We need one hinge eye that serves several pivots on the washing vehicle. Five are welded to the ends of hydraulic cylinders, and two go through 20 mm blade arms whose holes will be cut to suit. An arm covers the middle of its eye, so there the nipple sits in the arm's edge, and a 6 mm hole through the arm meets the one in the eye.

The pin is 40 mm. It runs in two bronze bushes, 46 mm outside and 25 mm long, pressed in from either side. The fork is 62 mm wide inside, and the eye should have 1 mm free on each side. The largest cylinder pushes 159 kN and pulls 110 kN at its relief pressure. The pivot is greased from a gun through an M6 nipple, in sand and spray. That's 210 eyes a year.

A fork of 62 mm less the play gives a length of 60 mm. The two bushes take 25 mm each, which leaves 10 mm between them. I use that as the grease chamber: there the bore is 42 mm, clear of the pin but smaller than the bushes, so they press home against a step. A 6 mm hole for the nipple leads straight into it, and grease leaves through both bushes and carries the sand out.

The eye must weld to cylinder ends and arms, so it is S355, turned from bar. At 70 mm outside there are 12 mm of wall round each bush. A pull of 110 kN on about 1,400 mm², net of the nipple's hole, is roughly 80 MPa. Chamfers of 1 mm at the seats start the bushes square.

The model, in CadQuery:

```python
"""Eye 40x60."""

import cadquery as cq

BUSH_L = 25
BUSH_D = {25: 30, 40: 46, 50: 56}
BOSS_D = {25: 46, 40: 70, 50: 80}


def make_boss(pin, length, drilled=True):
    """A seat for a bush in each end, and between them room for grease and the hole for its nipple."""
    outside = BOSS_D[pin]
    piece = (
        cq.Workplane("XY")
        .circle(outside / 2)
        .circle(pin / 2 + 1)
        .extrude(length)
        .faces(">Z").workplane(origin=(0, 0, length)).hole(BUSH_D[pin], BUSH_L)
        .faces("<Z").workplane(origin=(0, 0, 0)).hole(BUSH_D[pin], BUSH_L)
        .faces("<Z or >Z").edges().chamfer(1)
    )
    if drilled:
        nipple = cq.Workplane("YZ", origin=(0, 0, length / 2)).circle(6 / 2).extrude(outside)
        piece = piece.cut(nipple)
    return piece


pin = 40
length = 60
drilled = True

result = make_boss(pin, length, drilled=drilled)
```
